Two parallel lugs, 10 mm apart, carry the tow arm of a sonar fish on a steel plate 6 mm thick, whose top lies 22 mm below the arm's pin and which has slots of 30.2 x 6.2 mm centred 28 mm ahead of the pin and 70 behind it. The pin turns in a bush of 20 mm outside diameter in each lug; the arm is a 42 mm tube that straddles the pair with a slot whose flat root is 52 mm from the pin, and the lugs must stop it 82 degrees forward of upright and at about 49 aft. The pair takes 6.6 kN in service and 20 kN once in a snag, in any direction of that swing, in salt water; 24 lugs are needed a year.

Each lug takes half the pull: 3.3 kN in service and 10 kN in a snag. It is laser-cut from 6 mm stainless 316, which welds to the plate and needs no paint in the sea.

- **Stops:** the outline itself limits the arm. The front edge lies square to the arm at 82 degrees, 52 mm from the pin, so that the slot's root lands flat on it. The top edge is 19 mm above the pin and meets the slot's rim at 49 degrees aft.
- **Strength:** 9 mm of metal stands over the reamed bush hole. Tearing it out shears 2 × 9 × 6 = 108 mm², so a snag gives 93 MPa.
- **Weld:** two 30 mm tabs reach 5 mm into the plate's slots. They place the lug and are welded from below.
- **Bush seat:** the 20 mm hole is reamed in line with its partner after welding, because the heat moves both. Cut at the full 20 mm, it would leave the reamer nothing, so the laser cuts it at 19 mm, which leaves 0.5 mm all round. The pair is then bored in line to 19.7 and reamed.

The model, in FreeCAD:

```python
"""Bracket lug. Drawn flat about its pin; two tabs stand in the plate's slots and are welded from below."""

import FreeCAD as App
import Part
from FreeCAD import Vector
from math import cos, radians, sin

PLATE_T = 6
PLATE_Z = 12
ARM_PIN = (93, 40)
ARM_FORWARD = 82  # degrees from upright; within its swing the arm turns into line with the pull, so that its stop bears only its own weight
LUG_TOP = 19
LUG_FLAT = 58
LUG_TAIL = (112, -8)
LUG_STOP = -3
LUG_BROW = -22
BUSH_SEAT_D = 20  # reamed in line with its partner after welding
BUSH_SEAT_STOCK = 1  # left on the diameter by the laser, for boring and reaming
FORK_ROOT = 52
LUG_BASE = PLATE_Z + PLATE_T - ARM_PIN[1]
LUG_TABS = [-28, 70]
TAB_L = 30
TAB_H = 5


def lug_outline():
    """A cheek of the tow bracket about its pin; the front face is the arm's forward stop."""
    front = lambda z: ((z * cos(radians(ARM_FORWARD)) - FORK_ROOT) / sin(radians(ARM_FORWARD)), z)
    return [front(LUG_BASE), (LUG_TAIL[0], LUG_BASE), LUG_TAIL, (LUG_FLAT, LUG_TOP), (LUG_BROW, LUG_TOP), front(LUG_STOP)]


points = [Vector(x, y, 0) for x, y in lug_outline()]
cheek = Part.Face(Part.makePolygon(points + points[:1])).extrude(Vector(0, 0, PLATE_T))
tabs = [Part.makeBox(TAB_L, 2 * TAB_H, PLATE_T, Vector(x - TAB_L / 2, LUG_BASE - TAB_H, 0)) for x in LUG_TABS]
bush_seat = Part.makeCylinder((BUSH_SEAT_D - BUSH_SEAT_STOCK) / 2, PLATE_T)
lug = cheek.multiFuse(tabs).cut(bush_seat).removeSplitter()

result = lug
Part.show(result)
```
